Needed: a cover plate for the encoder room at the back of a servo motor, 50,000 a year. Datum: motor axis, x right and y up from the rear.

- It closes a moulded housing whose rim lies 0.2 inside this line: (40, 26.5), (31, 26.5), (25.5, 32), (15, 32), (15, 40), (−27.9, 40), (−27.9, 26.5), (−40, 26.5), then the first five points turned by 180° and by 270°. Corner radii in order: 3.5, 5, 2.5, 3, 1.5, 3.5, 6.5, 3.5.
- It rests on five collars, 5.2 across and 0.7 high, at (35.7, 22), (−6, 35.7), (−35.7, −22), (22, −35.7) for 2.9 mm screws, and (−35.7, 22) for an M3.
- Between collars it must keep a foam gasket squeezed from 1 to 0.7 mm on the rim.
- At most 3 mm thick. IP67, about 100 °C.

The gasket pushes back all along the rim, and the longest stretch between two screws is 59 mm. What matters is therefore stiffness in a thin plate. I use 1 mm DC01 steel; aluminium of the same thickness would bow three times as far.

A flat plate with five holes is a plain stamping at this volume. It is painted afterwards against rust.

The outline follows the housing's rim exactly, so no edge overhangs and the foam is covered everywhere. All five holes are 3.4 mm. That clears both screw sizes and leaves a ring of metal on each 5.2 mm collar, so the screws clamp against a hard stop.

The model, in CadQuery:

```python
"""Lid."""

import math
import cadquery as cq

FRAME = 80
HALF = FRAME / 2
CHANNEL = 26.5                      # from the axis to the walls of the corner channels
EDGE_R, CHANNEL_R = 3.5, 6.5
TIE = (35.7, 22)                    # the first lid screw; three others take their places from it
EAR = TIE[::-1]                     # the same with x and y exchanged; the M3 screw lies a quarter turn on
CLEAR = {2.5: 2.9, 3: 3.4, 4: 4.5}  # clearance holes
RELIEF = (15, 32)                   # inner corner of the outline's three reliefs, which clear the housing's own screws
RELIEF_SLOPE = 31                   # where the slope below a relief meets the channel's floor
TOWER_X = -17.9
TOWER_W = 20
LID_T, LID_INSET = 1, 0.2
LID_SCREWS = [TIE, (-6, TIE[0]), (-TIE[0], -TIE[1]), (TIE[1], -TIE[0])]
LONG_SCREW = (-EAR[1], EAR[0])


def quarters(*points):
    """The points, and their copies at each quarter turn."""
    turned = [list(points)]
    for _ in range(3):
        turned.append([(-y, x, *rest) for x, y, *rest in turned[-1]])
    return [p for quarter in turned for p in quarter]


def rounded(corners, thickness):
    """A plate through corners (x, y, radius), listed anticlockwise."""
    plate = cq.Workplane("XY").polyline([c[:2] for c in corners]).close().extrude(thickness)
    for x, y, radius in corners:
        plate = plate.edges(cq.selectors.NearestToPointSelector((x, y, thickness / 2))).fillet(radius)
    return plate


def inset(corners, by):
    """The same outline, moved inward all round."""
    moved = []
    for before, (x, y, radius), after in zip(corners[-1:] + corners, corners, corners[1:] + corners[:1]):
        a = cq.Vector(x - before[0], y - before[1]).normalized()
        b = cq.Vector(after[0] - x, after[1] - y).normalized()
        shift = cq.Vector(-a.y - b.y, a.x + b.x) * (by / (1 + a.dot(b)))
        moved.append((x + shift.x, y + shift.y, radius - by * math.copysign(1, a.cross(b).z)))
    return moved


def cover_corners():
    """The housing's outline, 0.2 outside its rim: three reliefs clear the housing's own screws. The tower, a raised part of the housing, is left out for the lid."""
    near, far = RELIEF
    side = TOWER_X - TOWER_W / 2
    cut_back = quarters((HALF, CHANNEL, EDGE_R), (RELIEF_SLOPE, CHANNEL, 5), (RELIEF_SLOPE + CHANNEL - far, far, 2.5), (near, far, 3), (near, HALF, 1.5))
    return [*cut_back[:5], (side, HALF, EDGE_R), (side, CHANNEL, CHANNEL_R), (-HALF, CHANNEL, EDGE_R), *cut_back[10:]]


thickness = LID_T
hole = CLEAR[3]

result = (
    rounded(inset(cover_corners(), LID_INSET), thickness)
    .faces(">Z")
    .workplane(origin=(0, 0, 0))
    .pushPoints([*LID_SCREWS, LONG_SCREW])
    .hole(hole)
)
```
